- Sits under the heads of four M3 screws that hold an arm's shoulder servo to a plastic wall.
- Datum: the shoulder axis's height and the wall's middle. Screws at y = ±15 mm, z = 10 and -8 mm; heads 5.7 mm across.
- The wall's holes are 4 mm. The servo is lined up first, and the screws must follow it sideways.
- The seat is a flat recess 55 mm wide, from z = -16.5 mm upward, open at the top.
- Load: at stall the servo twists with 16 N m. Its screw rows span 64 mm, down to a third row at z = -54 mm that has a plate of its own, so a row may pull with 250 N.
- Dry use, one a year.

A 5.7 mm head over a 4 mm hole rests on a ring of only 13 mm². Tightened to 1 kN it would press 77 MPa into the plastic and sink in. The plate's job is to spread that force while still letting the screws settle where the servo wants them.

It is 2 mm 5052-H32 sheet, 44 x 46 mm, laser-cut flat. Its own holes are 3.4 mm, so the heads bear on metal, and the whole plate shifts with the screws. One plate for all four also spreads a row's 250 N, 125 N a screw, over more of the wall. At 44 mm wide it has 5.5 mm to move on each side of the recess.

The 14 mm notch in the top edge and the two further holes at z = 23 mm carry no load.

The part in build123d (millimetres):

```python
"""Upper servo plate, lying flat: x runs across the wall, y up from the shoulder axis, z out from the wall."""

from build123d import *

SHEET = 2
CLEAR = {2.5: 2.9, 3: 3.4, 4: 4.5, 5: 5.5, 6: 6.6}
SHOULDER_ROWS = (10, -8, -54)
SHOULDER_PAIR = (-15, 15)
SHOULDER_HOLES = [(y, z) for z in SHOULDER_ROWS for y in SHOULDER_PAIR]
UPPER_PLATE = (44, -16, 30)  # width, from, to
CUT = Mode.SUBTRACT


def pierce(points, d):
    with Locations(*points):
        Circle(d / 2, mode=CUT)


width, low, high = UPPER_PLATE
with BuildPart() as plate:
    with BuildSketch():
        with Locations((0, (low + high) / 2)):
            RectangleRounded(width, high - low, 3)
        with Locations((0, high)):
            RectangleRounded(14, 30, 3, mode=CUT)
        pierce(SHOULDER_HOLES[:4] + [(-15, high - 7), (15, high - 7)], CLEAR[3])
    extrude(amount=SHEET)

result = plate.part
```
